- Small housing that holds a forward-looking ultrasonic sensor on the light arch of a cleaning robot.
- Datum: the sensor's axis, where it meets the arch's flat front face.
- Sensor: body 13.8 mm across and 16 mm deep behind a 19 mm flange, with its lead at the back. It is glued in.
- Arch: 3 mm plastic wall, with a 20 mm hole on the axis for the lead and a 4 mm hole 42 mm below it, reached from behind. On the outer side its flat face ends at least 21 mm from the axis, but lower down it curves in, to 20 mm at 45 mm below the axis and 12 mm at 61 mm below.
- The hood's side stands 23 mm from the axis, toward the machine's middle.
- Loads: only knocks from hands and cleaning cloths.
- Indoor air, splashes, detergent wipes.
- In public view at about 0.9 m height.
- Two on each machine, 4,000 a year.

At 4,000 a year, a small visible cup with two inside bosses is a natural moulding. It is ABS with 2.5 mm walls, open at the back, where the arch closes it.

The depth is 22 mm: 16 mm for the sensor's body and 6 mm for its lead to turn into the arch. The width is 40 mm at the foot, which keeps 3 mm from the hood. The height is 86 mm, enough to take both sensor and screws. The lower corners have a 20 mm radius at the foot, which keeps the outer one 0.3 mm inside the arch's flat face. With 9 mm, like the upper corners, it would run 3.6 mm past that face and 1 mm past the arch itself, which would leave a slit into the pod. Both lower corners are alike, because the same pod serves both sides.

The sides lean in by 3°, so the pod leaves its mould easily, and the front edge has a 4 mm radius for hands and cloths.

A 14 mm hole in the front takes the sensor, whose flange covers the edge. Two hollow bosses, one 42 mm lower and one 15 mm higher, each take a 3.5 mm tapping screw from behind the arch, so no screw shows. The bosses thicken toward the front wall, as the mould's core needs.

The lower screw alone would not keep the pod from turning. Even if it clamps with 500 N, friction under the boss (0.3, at a mean radius of 2.6 mm) holds only 0.39 Nm, which is 6 N at the pod's top, 67 mm above the screw; a hand's knock is more. With the upper screw, 57 mm higher, the pod can turn only by the play in the holes, about 0.5°. The arch's designer is asked for a second 4 mm hole, 15 mm above the sensor's axis; it leaves 3 mm of wall beside the lead's hole.

The part in build123d (millimetres):

```python
"""Sensor pod. z = 0 is the arch's front face, +z points forward and +y up; the sensor's axis lies at y = 18."""

import math
from build123d import *

LOW = (Align.CENTER, Align.CENTER, Align.MIN)
HIGH = (Align.CENTER, Align.CENTER, Align.MAX)
CUT = Mode.SUBTRACT
DRAFT = math.tan(math.radians(1))


def top(z):
    return Plane.XY.offset(z)


POD_SIZE = (40, 86, 22)
POD_EYE = (0, 18)
POD_SCREWS = [(0, -24), (0, 33)]  # the second keeps the pod from turning
POD_BORE = 14


def oblong(width, height, r=0, at=(0, 0)):
    return [(at[0] + i * width / 2, at[1] + j * height / 2, r) for i, j in ((1, -1), (1, 1), (-1, 1), (-1, -1))]


def inset(points, d):
    """An outline with every side moved inward by d; its corner radii follow."""
    corners = [Vector(u, v) for u, v, _ in points]
    sense = math.copysign(1, sum(a.cross(b).Z for a, b in zip(corners, corners[1:] + corners[:1])))
    moved = []
    for k, (here, (_, _, r)) in enumerate(zip(corners, points)):
        a, b = (here - corners[k - 1]).normalized(), (corners[(k + 1) % len(corners)] - here).normalized()
        spot = here + Vector(-(a + b).Y, (a + b).X) * (sense * d / (1 + a.dot(b)))
        moved.append((spot.X, spot.Y, r and max(r - math.copysign(1, a.cross(b).Z * sense) * d, 0.8)))
    return moved


def ring(points, place):
    """A closed wire with round corners; place(u, v) says where a point of the outline lies."""
    corners, turns, edges = [Vector(u, v) for u, v, _ in points], [], []
    for k, (here, (_, _, r)) in enumerate(zip(corners, points)):
        a, b = (corners[k - 1] - here).normalized(), (corners[(k + 1) % len(corners)] - here).normalized()
        half = math.radians(a.get_angle(b)) / 2
        turns.append([here + a * (r / math.tan(half)), here + (a + b).normalized() * (r / math.sin(half) - r), here + b * (r / math.tan(half))] if r else [here])
    for turn, following in zip(turns, turns[1:] + turns[:1]):
        if len(turn) > 1:
            edges.append(Edge.make_three_point_arc(*(place(p.X, p.Y) for p in turn)))
        run = [Vector(place(p.X, p.Y)) for p in (turn[-1] + (following[0] - turn[-1]) * (k / 8) for k in range(9))]
        if (run[8] - run[0]).length > 1e-4:
            straight = (run[4] - (run[0] + run[8]) / 2).length < 0.01
            edges.append(Edge.make_line(run[0], run[8]) if straight else Edge.make_spline(run, parameters=list(range(9))))
    return Wire(edges)


def on(plane, height=0):
    return lambda u, v: plane.from_local_coords((u, v, height))


def sketch(points, plane=Plane.XY, height=0):
    """An outline as a face that looks along the plane's normal."""
    face = Face(ring(points, on(plane, height)))
    return face if face.normal_at().dot(plane.z_dir) > 0 else -face


def ruled(*rings):
    """A ruled loft whose flat sides are true planes."""
    return Solid(Shell([Face(f.outer_wire()) if f.is_planar else f for f in Solid.make_loft(rings, ruled=True).faces()]))


def prism(points, start, end, plane=Plane.XY, taper=0, true_at=None):
    """An outline drawn along the plane's normal; it narrows by taper per mm and has its own size at true_at."""
    true_at = start if true_at is None else true_at
    if not taper:
        return Solid.extrude(sketch(points, plane, start), plane.z_dir * (end - start))
    return ruled(*(ring(inset(points, taper * (h - true_at)), on(plane, h)) for h in (start, end)))


def bore(planes, points, d, depth=None, above=0):
    """Holes into one plane or several: to a depth, or through a wall that lies there."""
    depth, above = (depth, above) if depth else (11, 7)
    with Locations([plane.location * Pos(u, v, above) for plane in (planes if isinstance(planes, list) else [planes]) for u, v in points]):
        Cylinder(d / 2, depth + above, align=HIGH, mode=CUT)


def pod_body(d):
    width, height, depth = POD_SIZE
    outline = [(u, v, 9 if v > 0 else 20) for u, v, _ in oblong(width, height)]  # the arch curves in behind the lower outer corner
    with BuildPart() as body:
        add(prism(inset(outline, d), -d, depth - d, taper=3 * DRAFT))
        fillet(body.faces().sort_by(Axis.Z)[-1].edges(), 4 - d)
    return body.part


with BuildPart() as shell:
    add(pod_body(0))
    add(pod_body(2.5), mode=CUT)
    with Locations(POD_SCREWS):
        Cone(3.5, 3.9, POD_SIZE[2] - 2, align=LOW)
        Cone(1.4, 1.2, POD_SIZE[2] - 3, align=LOW, mode=CUT)
    bore(top(POD_SIZE[2]), [POD_EYE], POD_BORE)

result = shell.part
```
